- Last gear in the drive of a robot vacuum's floor brush. It turns the roller through a socket from which the roller is pulled for cleaning.
- Runs at 1250 rpm with 0.07 N m; a jam reaches 0.17 N m before the current is cut.
- Datum: inner face of the gearbox plate, z = 0, gearbox side positive; mm.
- Driven by an acetal pinion: module 0.7, 12 teeth, profile shift +0.3, axis 12.6 away, z 0.4 to 4.4. The reduction is 2:1.
- On the pinion's shaft sits a wheel of radius 10.3, z 4.4 to 7.8.
- Bearings: bronze bush, bore 10, z −2.5 to 0; plain bore of 3.8 in the cover, z 12.2 to 14.2.
- Roller's end: a square of 4.9, corners 0.6, reaching to z 1.5.
- Greased and enclosed, though hair and fine dust come near the bush. 50,000 a year.

Against an acetal pinion I choose PA6, since unlike plastics wear each other less. Gear, socket and both journals are one moulding.

- 24 teeth of module 0.7, with a shift of −0.3 to match the pinion, are 3.4 mm wide. A jam puts 0.17 / 0.0084 = 20 N on them.
- The hub is 9.8 mm across and runs in the bush. It holds a 5 mm square socket, 4.4 mm deep, which grips 4 mm of the roller's square. At the corners 1.5 mm of wall remains.
- Beyond the teeth the shaft has to pass the neighbouring wheel, which leaves 12.6 − 10.3 = 2.3 mm from the axis. The tail is therefore only 3.7 mm across, and tapers slightly for the mould on its way to the cover's bore.
- The gate lies on the socket's rim, off teeth and journals.

CAD program (CadQuery, mm):

```python
"""Brush drive gear."""

import math
import cadquery as cq

WALL = 2.5
DEEP_DRAFT = 0.6


def polar(r, angle):
    return r * math.cos(math.radians(angle)), r * math.sin(math.radians(angle))


SHIFT = 0.3
BACKLASH = 0.14
BRUSH_STAGES = ((0.7, 28), (0.7, 28), (0.7, 24))
BRUSH_CASE = 12.2


def spur(module, teeth, shift, z0, z1):
    """Involute teeth of 20 degrees, the first on +x."""
    pitch, pressure = module * teeth / 2, math.radians(20)
    base, tip, root = pitch * math.cos(pressure), pitch + module * (1 + shift), pitch - module * (1.25 - shift)

    def half(r):
        roll = math.acos(min(base / r, 1))
        return math.degrees((math.pi / 2 + 2 * shift * math.tan(pressure) - BACKLASH / 2) / teeth + math.tan(pressure) - pressure - math.tan(roll) + roll)

    low = base  # the root lies inside the base circle
    middle = (2 * low + tip) / 3
    outline = cq.Workplane("XY", origin=(0, 0, z0)).moveTo(*polar(root, -half(low)))
    for k in range(teeth):
        a, after = 360 * k / teeth, 360 * (k + 1) / teeth
        outline = (
            outline.lineTo(*polar(low, a - half(low)))
            .threePointArc(polar(middle, a - half(middle)), polar(tip, a - half(tip)))
            .lineTo(*polar(tip, a + half(tip)))
            .threePointArc(polar(middle, a + half(middle)), polar(low, a + half(low)))
            .lineTo(*polar(root, a + half(low)))
        )
        if k < teeth - 1:
            outline = outline.lineTo(*polar(root, after - half(low)))
    return outline.close().extrude(z1 - z0)


wheel = spur(*BRUSH_STAGES[2], -SHIFT, 0.4, 3.8)
hub = cq.Workplane("XY", origin=(0, 0, -WALL)).circle(9.8 / 2).extrude(WALL + 0.4)
shaft = cq.Workplane("XY", origin=(0, 0, 3.8)).circle(3.7 / 2).extrude(BRUSH_CASE + 1.8 - 3.8, taper=DEEP_DRAFT)

# takes the roller's square
socket = cq.Workplane("XY", origin=(0, 0, -WALL)).rect(5, 5).extrude(WALL + 1.9).edges("|Z").fillet(0.4)

result = wheel.union(hub).union(shaft).cut(socket)
```
